Shut, this cam reaches behind the cabinet's frame and holds the door. A quarter turn of the lock's spindle swings it clear.

Origin: spindle axis at the door's front face; depths are measured rearwards.
- Mounting: a 10 mm square, slightly tapered, ending at depth 23.7 mm. The cam lies on a washer at depth 19 mm and is held by a 1/4-20 screw with a 14.5 mm head.
- Tip: 38 mm from the axis.
- Bearing face towards the frame: depth 25.4 mm.
- Load: 1,557 N rearwards, 28 mm from the axis.
- The frame's edge may meet the cam from either side as it swings in, on a door that isn't quite closed.
- Indoors; 20,000 a year.

Strength at the square hole decides the sheet. The hub is 24 mm wide there and the hole 10.16 mm, which leaves 13.8 mm. With the load 23 mm from the hole's edge, 5 mm sheet sees 1,557 × 23 / (13.8 × 5² / 6) = 620 MPa, and 4 mm would see 970. I take 5 mm C45, hardened to a yield of about 690 MPa and zinc plated.

The washer is at 19 mm and the frame at 25.4 mm, so the arm is cranked back by 6.4 mm. It is blanked, then bent at 42° with an inner radius of 7.5 mm, or 1.5 thicknesses, before hardening.

The arm narrows to 19 mm. Both corners of the tip slope back at 12°, so the cam draws the door in from either hand. A flat about 14 mm wide remains where the frame bears.

CAD program (OpenSCAD, mm):

```openscad
// Cam.

$fn = 96;
eps = 0.1;

JOURNAL_END = -15;
SQUARE = 10;
STOP_T = 4;
CAM_L = 38;
CAM_DEPTH = 25.4;
CAM_W = 19;
CAM_TIP_R = 3;
CAM_T = 5;  // sized for 1557 N at the square hole
HUB_R = 12;
HUB_END = 16;
CAM_Z = JOURNAL_END - STOP_T;
CRANK_X = 11.5;
CRANK_ANGLE = 42;
CRANK_R = 1.5 * CAM_T;
WING_ANGLE = 12;
WING_SKEW = 33;
WING_LAND = 0.5;

module square_hole(play = 0.08) {
    offset(r = 0.6)
        square(SQUARE + 2 * play - 2 * 0.6, center = true);
}

// Arc that rounds corner p of a skin; its centre lies above (up = 1) or below (up = -1).
function bend(p, r, up, steps = $fn / 4) = [
    for (i = [0 : steps])
        let (a = CRANK_ANGLE * (up < 0 ? i : steps - i) / steps)
            p + up * r * [tan(CRANK_ANGLE / 2) - sin(a), 1 - cos(a)]
];

function skin(path, shift, r1, r2) = concat(
    [path[0] + shift],
    bend(path[1] + shift, r1, -1),
    bend(path[2] + shift, r2, 1),
    [path[3] + shift]
);

module wing(side, z) {
    translate([CAM_L, side * WING_LAND, z])
        rotate([90, 0, side * (90 - WING_SKEW)])
            linear_extrude(2 * CAM_W, center = true)
                polygon([[0, 0], [12, -12 * tan(WING_ANGLE)], [12, eps], [0, eps]]);
}

// The cam's sheet before it is trimmed: cranked, with the tip's corners sloped back as lead-ins.
module cam_form() {
    rise = CAM_DEPTH + CAM_Z;
    mid = CAM_Z - CAM_T / 2;
    path = [
        [-CAM_W, mid],
        [CRANK_X, mid],
        [CRANK_X + rise / tan(CRANK_ANGLE), mid - rise],
        [CAM_L + 3, mid - rise]
    ];
    // both bends turn by the same angle, so the two skins are the centre line shifted
    shift = CAM_T / 2 * [tan(CRANK_ANGLE / 2), 1];
    upper = skin(path, shift, CRANK_R + CAM_T, CRANK_R);
    lower = skin(path, -shift, CRANK_R, CRANK_R + CAM_T);

    difference() {
        union() {
            rotate([90, 0, 0])
                linear_extrude(2 * CAM_W, center = true)
                    polygon(concat(upper, [for (i = [len(lower) - 1 : -1 : 0]) lower[i]]));
            for (side = [1, -1])
                wing(side, -CAM_DEPTH - CAM_T);
        }
        for (side = [1, -1])
            wing(side, -CAM_DEPTH);
    }
}

module plan() {
    difference() {
        union() {
            circle(HUB_R);
            polygon([
                [0, HUB_R], [SQUARE / 2 + 1, HUB_R], [HUB_END, CAM_W / 2],
                [HUB_END, -CAM_W / 2], [SQUARE / 2 + 1, -HUB_R], [0, -HUB_R]
            ]);
            hull() {
                translate([0, -CAM_W / 2])
                    square([HUB_END, CAM_W]);
                for (side = [1, -1])
                    translate([CAM_L - CAM_TIP_R, side * (CAM_W / 2 - CAM_TIP_R)])
                        circle(CAM_TIP_R);
            }
        }
        square_hole();
    }
}

intersection() {
    cam_form();
    translate([0, 0, -2 * CAM_DEPTH])
        linear_extrude(2 * CAM_DEPTH)
            plan();
}
```
